The left piston of a twin pump is driven by a cam on a 9.97 mm shaft, which turns clockwise seen from the left at 153 rpm; we need 1,200 of these cams a year. All from the shaft's middle and axis: a roller 16 mm across and 11 mm wide runs 30 mm to the left, straight in front, its axis 27 mm away on average; a block lies 23 mm in front, a side plate 37 mm to the left, and a 5 mm inductive sensor 19.5 mm behind the axis, its tip 35.5 mm to the left, must see the cam once a turn. The piston goes forward 5 mm in 210° and back in 150°, each with 30° speed ramps at both ends, is halfway back when the shaft's flat, 21 mm to the left, faces down, and loads the roller with up to 451 N.

Line contact with the roller sets the material. On a face 10 mm wide the pressure is about √(45 x 115,000 / (π x 5.6)) = 540 MPa, so I use 16MnCr5 with a hard case. The cam is turned, its profile is milled, and the bore is ground after hardening.

The profile lies one roller radius inside the path of the roller's axis, and its radius runs from 16.5 to 21.5 mm. That leaves 1.5 mm to the block in front. It also serves the sensor, which looks at 17 to 22 mm from the axis: the high side covers nearly all of that, the low side none.

The disc lies 25 to 35 mm from the shaft's middle, centred on the roller and 0.5 mm from the sensor. Only 2 mm is free beyond it, so the hub, 22 mm across and 8 mm long, points inward. An M4 set screw in the hub bears on the shaft's flat and fixes the timing. The hub stays soft, because a case-hardened thread would be brittle.

The model, in CadQuery:

```python
"""Left cam. The origin is on the shaft's axis at the hub's inner end, 17 mm left of the shaft's middle; z points left, x to the back and y down, as the cam stands when the shaft's flat faces down."""

from math import cos, radians, sin
import cadquery as cq

THROW = 2.5
DELIVERY, RAMP, CAM_PITCH, CAM_W, CAM_HUB = 210, 30, 27, 10, 22  # degrees of delivery and of overlap; the roller's mean distance from the shaft
ROLLER = (5, 8, 16, 12)
SHAFT = 10
COLLAR = 8


def lift(angle):
    """A piston's place, from mid stroke, and its speed a degree. Speed ramps up, holds and ramps down; one piston ramps up while the other ramps down, so their sum is steady."""
    angle %= 360
    sign, span, at = (1, DELIVERY, angle) if angle < DELIVERY else (-1, 360 - DELIVERY, angle - DELIVERY)
    speed, near = 2 * THROW / (span - RAMP), min(at, span - at)
    gone = speed * (near - RAMP / 2 if near > RAMP else near ** 2 / (2 * RAMP))
    return sign * (gone - THROW if at < span / 2 else THROW - gone), sign * speed * min(1, near / RAMP)


def cam_point(hand, angle, off=0):
    """A point that lies off outside the cam. The roller stands at -x; the right cam (hand 1) is at mid delivery there, the left one, which faces it, at mid suction."""
    place, speed = lift(DELIVERY / 2 + 90 * (1 - hand) + hand * (180 - angle))
    a = radians(angle)
    out, along = cq.Vector(cos(a), sin(a), 0), cq.Vector(-sin(a), cos(a), 0)
    normal = (out * (CAM_PITCH + place) + along * (hand * speed / radians(1))).normalized()
    return out * (CAM_PITCH + place) + normal * (off - ROLLER[2] / 2)


hand = -1

cam = (
    cq.Workplane("XY", origin=(0, 0, COLLAR))
    .spline([cam_point(hand, angle) for angle in range(0, 360, 5)], periodic=True, makeWire=True)
    .extrude(CAM_W)
)
shaft = cq.Workplane("XY").circle(SHAFT / 2).extrude(COLLAR + CAM_W)
screw = cq.Workplane("XZ", origin=(0, 0, COLLAR / 2)).circle(4 / 2).extrude(-CAM_HUB)

result = (
    cq.Workplane("XY")
    .circle(CAM_HUB / 2)
    .extrude(COLLAR)
    .union(cam)
    .cut(shaft)
    .cut(screw)
)
```
